Two batteries, each 178 wide, 386 long and 61.75 kg, stand side by side at the back of a ride-on floor scrubber. Design the trough that carries them, 400 a year. It hangs under a 5 mm steel floor plate with a 364 mm wide slot; heights are below that plate's underside and lengths run back from the rear face of the trough's front wall, a separate piece.

A rear lip closes the trough at 388. Two 6 mm axle hangers, 120 long, meet its underside at a depth of 119, centred 175 either side of the middle and 148 back; each brings up about 1.5 kN. The floor plate ends at 270. From 271 back, a battery cover with inner faces 372.4 apart slides on the trough's rims at a depth of 75, held by M4 screws at 335 back and 95 deep. Water and detergent get in.

The trough is one long U, so I laser-cut it from 4 mm S235 and fold it twice; the coat goes on after welding to the frame. It is 372 mm wide outside and 364 inside, which leaves 8 mm in all beside the two batteries. The side walls end under the edges of the plate's slot, where they are welded.

The bends have an 8 mm outside radius. That keeps the underside flat out to 178 mm, just where the hangers' outer faces lie, so wheel load enters close to the walls.

Behind 264 mm the walls are cut down to 44 mm, as rails for the cover. This stretch overhangs by 124 mm and carries about 390 N of battery. That is 24 N m on two 4 × 40 walls, or 11 MPa. The cover's screw holes are tapped M4 in the walls. At 372.4 mm the cover would jam: it has 0.4 mm in all over the trough, of which four coats of about 0.08 mm take 0.32, and each folded width can stray by 0.5 mm. So I ask the cover's designer for 374 mm between its inner faces. Of those 2 mm, coats and folds take 1.32 at worst, and 0.68 stays free.

Six 12 mm drains let water out. Two are in the floor, 90 and 290 mm back, but they lie on the middle line under the batteries, which cover all 356 mm of the floor's flat. Water beside the batteries can only seep to them. The other four are therefore cut on the two bend lines, at 40 and 290 mm back, clear of the hangers. Folding pulls them a little out of round, which does a drain no harm. The rear two leave 31 mm of each wall, where the batteries' overhang still brings 15 N m, or 12 MPa.

The part in build123d (millimetres):

```python
"""Battery well.

x runs across from the middle, y from the machine's nose to its rear, z up from the ground. The brief's lengths start at y = 1010, and its depths at z = 295.
"""

import functools
import math
from build123d import *

HALF, LENGTH, FLOOR = 286, 1280, 300
FLOOR_T = 5
SKIRT_T = 4
UNDER = FLOOR - FLOOR_T
WELL_HALF = 186
WELL_FRONT = 1006
WELL_FLOOR = 180
WELL_RIM = 220
WELL_END = 1398
HOOD_HALF = 189  # the outside of a 2 mm cover, 374 wide inside
ADD = Mode.ADD
CUT = Mode.SUBTRACT
PX = (1, 0, 0)
PY = (0, 1, 0)
PZ = (0, 0, 1)
PLANES = {"x": Plane.YZ, "y": Plane.XZ, "z": Plane.XY}
WAYS = {"x": Vector(PX), "y": Vector(PY), "z": Vector(PZ)}
SIDES = (1, -1)


def rectangle(u0, u1, v0, v1, r=0):
    return [(u0, v0, r), (u1, v0, r), (u1, v1, r), (u0, v1, r)]


def corners(points):
    """For each corner of a closed outline: where its rounding starts, its middle, and where it ends."""
    out = []
    for before, here, after in zip([points[-1], *points], points, [*points[1:], points[0]]):
        p, r = Vector(here[:2]), here[2] if len(here) > 2 else 0
        a, b = (Vector(before[:2]) - p).normalized(), (Vector(after[:2]) - p).normalized()
        half = math.acos(max(-1, min(1, a.dot(b)))) / 2
        run = r / math.tan(half) if r > 0 else 0
        out.append((p + a * run, p + (a + b).normalized() * (r / math.sin(half) - r), p + b * run) if run > 1e-6 else (p, p, p))
    return out


def wire(bends):
    edges = []
    for (a, m, b), (c, _, _) in zip(bends, [*bends[1:], bends[0]]):
        edges += [Edge.make_three_point_arc(a, m, b)] if (a - b).length > 1e-6 else []
        edges += [Edge.make_line(b, c)] if (b - c).length > 1e-6 else []
    return Wire(edges)


def outline(points):
    return Face(wire(corners(points)))


def shifted(points, d, closed=False):
    """The line through the points, moved d to its left; the roundings keep their centres."""
    out, n = [], len(points)
    for k, here in enumerate(points):
        p, r = Vector(here[:2]), here[2] if len(here) > 2 else 0
        a = (p - Vector(points[k - 1][:2])).normalized() if k or closed else None
        b = (Vector(points[(k + 1) % n][:2]) - p).normalized() if k < n - 1 or closed else a
        a = a or b
        q = p + Vector(-a.Y - b.Y, a.X + b.X) * (d / (1 + a.dot(b)))
        turn = a.cross(b).Z
        out.append((q.X, q.Y, max(r - math.copysign(1, turn) * d, 0) if abs(turn) > 1e-9 else 0))
    return out


def strip(path, t):
    """The section of bent sheet: one face follows the path, and the metal lies t to its left."""
    return [*path, *reversed(shifted(path, t))]


def prism(points, axis, start, end, mode=ADD):
    """Extrudes an outline in the part being built."""
    face = PLANES[axis] * (points if isinstance(points, Face) else outline(points))
    extrude(Pos(WAYS[axis] * start) * face, end - start, dir=WAYS[axis], mode=mode)


def seat(point, way=PZ):
    """A place whose z axis points the given way."""
    return Plane(point, z_dir=way).location


def holes(d, places, depth, start=1):
    """Holes that go depth into the work under each place."""
    add([place * Solid.make_cylinder(d / 2, depth + start, Plane((0, 0, -depth))) for place in places], mode=CUT)


def piece(make):
    """Each piece is built once, however many copies it has."""
    return functools.cache(make)


HOOD_SCREWS = [seat((s * HOOD_HALF, 1345, 200), (s, 0, 0)) for s in SIDES]


def bend(t):
    """The outside radius of a brake bend in sheet of thickness t."""
    return t + (t if t < 6 else 1.25 * t)


def channel(half, web, rim, t):
    """The section of a U: half its outside width, the outside of its web, and the level of its rims."""
    path = [(-half, rim), (-half, web, bend(t)), (half, web, bend(t)), (half, rim)]
    return strip(path if rim > web else path[::-1], t)


@piece
def make_battery_well():
    with BuildPart() as p:
        prism(channel(WELL_HALF, WELL_FLOOR - SKIRT_T, UNDER, SKIRT_T), "y", WELL_FRONT + SKIRT_T, WELL_END)
        prism(rectangle(LENGTH - 6, WELL_END + 20, WELL_RIM, FLOOR + 20, 6), "x", -HALF, HALF, CUT)
        holes(4, HOOD_SCREWS, 8)
        holes(12, [Pos(0, y, WELL_FLOOR) for y in (1100, 1300)], SKIRT_T)  # drains under the batteries
        r = bend(SKIRT_T)
        holes(12, [seat((s * (WELL_HALF - r), y, WELL_FLOOR - SKIRT_T + r), (-s, 0, 1)) for s in SIDES for y in (1050, 1300)], r + 1)  # drains through the bends, beside the batteries
    return p.part


result = make_battery_well()
```
